One block joins three tubes at each side of a drone: 40 a year. Datum: the axis of a horizontal carbon rail, 25 mm in diameter, running fore and aft. The axes of the other two tubes and of the wing's screw lie in one plane square to it.

- The landing leg, a 12 mm carbon tube, comes up vertically 23 mm outboard and ends 10 mm below the axis. An M3 cross bolt holds it 24 mm below the axis.
- The wing's front spar, 11.8 mm, slides in from outboard at axis height, to 15 mm from the axis.
- The wing's root rib stands 32.5 mm outboard and reaches 33 mm below the axis. An M4 screw enters it 20 mm above the axis, from inboard.

Leads run fore and aft over the rail, 15.3 mm from its axis. There are 30 mm free along the rail. A hard landing puts 162 N upwards at 101 mm outboard; the spar lifts with 130 N. The block must slide onto the rail and be fixed without drilling it.

The landing gives 162 N × 101 mm = 16.4 N m about the rail. I don't leave that to friction: the block's flat outboard face bears on the root rib near its foot, and the M4 screw holds at the top. Over about 53 mm that is some 310 N in the screw.

Three close, accurate bores at right angles ask for milling, and at 40 a year 6061-T6 from solid needs no tooling. It is anodised all over, because bare aluminium corrodes against carbon.

The rail's ring has a 15 mm outer radius, just under the leads, with a 1.5 mm slit and one M3 pinch screw on the inboard side. The block is 18 mm wide, which leaves 3 mm beside the 12 mm leg bore. That bore is 26 mm deep, to bear the leg's bending. The spar's bore is 18 mm deep and stops 2 mm short of the rail. A 6 mm flange carries the M4 screw. The three tubes' bores have a 0.5 mm lead-in.

The part in build123d (millimetres):

```python
"""Leg block. The origin lies on the rail's axis, which is Z; X points outboard and Y up.

RAIL_X, ROOT_X, WING_X and LEG_X count from the airframe's centre line, and names in _Z up from its chord plane;
PINCH_X and the LUG sizes count from the rail's axis.
"""

import math
from build123d import *

LEAD_IN = 0.5  # chamfer at the mouths of bores and sockets
ROOT_X = 302
RAIL_X = 270
RAIL_Z = 4
RAIL_D = 25
RING_R, SLIT, LUG_END, LUG_TOP, LUG_LOW, PINCH_X, ROOT_R = 15, 1.5, 25.5, 5, -7, 21, 5.5  # slit clamp round a rail
LEG_BLOCK_W = 18
WING_SCREW_Z = 24
PIN_HOLE = 3.1
WING_X = ROOT_X + 0.5
FRONT_SPAR_D = 12
LEG_D = 12
LEG_X = 293
LEG_Z = (-185, -6)
LEG_BOLT_Z = -20


def sin(a):
    return math.sin(math.radians(a))


def cos(a):
    return math.cos(math.radians(a))


def bore(d, depth):
    """Sinks a bore with a lead-in along +Z at the present locations."""
    Cylinder(d / 2, depth, align=UP, mode=Mode.SUBTRACT)
    Cone(d / 2 + LEAD_IN, d / 2, LEAD_IN, align=UP, mode=Mode.SUBTRACT)


UP, DOWN = (Align.CENTER, Align.CENTER, Align.MIN), (Align.CENTER, Align.CENTER, Align.MAX)


def clamp_outline(lugs, corners=()):
    """A ring with a lug on one side or on both, joined to a polygon; inside corners take the cutter's radius."""
    with BuildSketch() as sketch:
        Circle(RING_R)
        for lug in lugs:
            Polygon(*[(lug * x, y) for x, y in ((0, LUG_LOW), (LUG_END, LUG_LOW), (LUG_END, LUG_TOP), (0, LUG_TOP))[::lug]], align=None)
        if corners:
            Polygon(*corners, align=None)
        face = sketch.face()
        hollow = lambda v: sum(face.is_inside((v.X + 0.3 * cos(a), v.Y + 0.3 * sin(a))) for a in range(5, 360, 15))
        inner, outer = [v for v in sketch.vertices() if hollow(v) > 13], [(v.X, v.Y) for v in sketch.vertices() if hollow(v) < 8]
        fillet(inner, ROOT_R)
        fillet([v for v in sketch.vertices() if any(math.dist((v.X, v.Y), p) < 0.01 for p in outer)], 1.5)
    return sketch.face()


def slit_clamp(lug, outline, width, screws):
    with BuildPart() as part:
        extrude(outline, width / 2, both=True)
        with Locations(*[Plane((0, 0, s * width / 2), z_dir=(0, 0, -s)) for s in (1, -1)]):
            bore(RAIL_D, width)
        with Locations((lug * LUG_END, 0)):
            Box(2 * LUG_END, SLIT, width, mode=Mode.SUBTRACT)
        with Locations(*[Plane((lug * PINCH_X, 0, z), z_dir=(0, 1, 0)) for z in screws]):
            Cylinder(1.7, LUG_TOP, align=UP, mode=Mode.SUBTRACT)
            Cylinder(1.5, -LUG_LOW, align=DOWN, mode=Mode.SUBTRACT)
    return part.part


LEG_BLOCK_END, LEG_BLOCK_FOOT, FLANGE_T, SPAR_SOCKET = WING_X - RAIL_X, -36, 6, 18
FLANGE_TOP, WING_SCREW_HOLE = WING_SCREW_Z - RAIL_Z + 6, 4.5


def leg_block_outline():
    end = LEG_BLOCK_END
    return clamp_outline([-1], ((13.5, LEG_BLOCK_FOOT), (end, LEG_BLOCK_FOOT), (end, FLANGE_TOP), (end - FLANGE_T, FLANGE_TOP), (end - FLANGE_T, 9), (0, 9), (13.5, 0)))


end, blank = LEG_BLOCK_END, slit_clamp(-1, leg_block_outline(), LEG_BLOCK_W, (0,))
with BuildPart() as part:
    add(blank)
    with Locations(Plane((LEG_X - RAIL_X, LEG_BLOCK_FOOT, 0), z_dir=(0, 1, 0))):
        bore(LEG_D, LEG_Z[1] - RAIL_Z - LEG_BLOCK_FOOT)
    with Locations((LEG_X - RAIL_X, LEG_BOLT_Z - RAIL_Z)):
        Cylinder(PIN_HOLE / 2, LEG_BLOCK_W, mode=Mode.SUBTRACT)
    with Locations(Plane((end, 0, 0), z_dir=(-1, 0, 0))):
        bore(FRONT_SPAR_D, SPAR_SOCKET)
    with Locations(Plane((end, WING_SCREW_Z - RAIL_Z, 0), z_dir=(-1, 0, 0))):
        Cylinder(WING_SCREW_HOLE / 2, FLANGE_T, align=UP, mode=Mode.SUBTRACT)

result = part.part
```
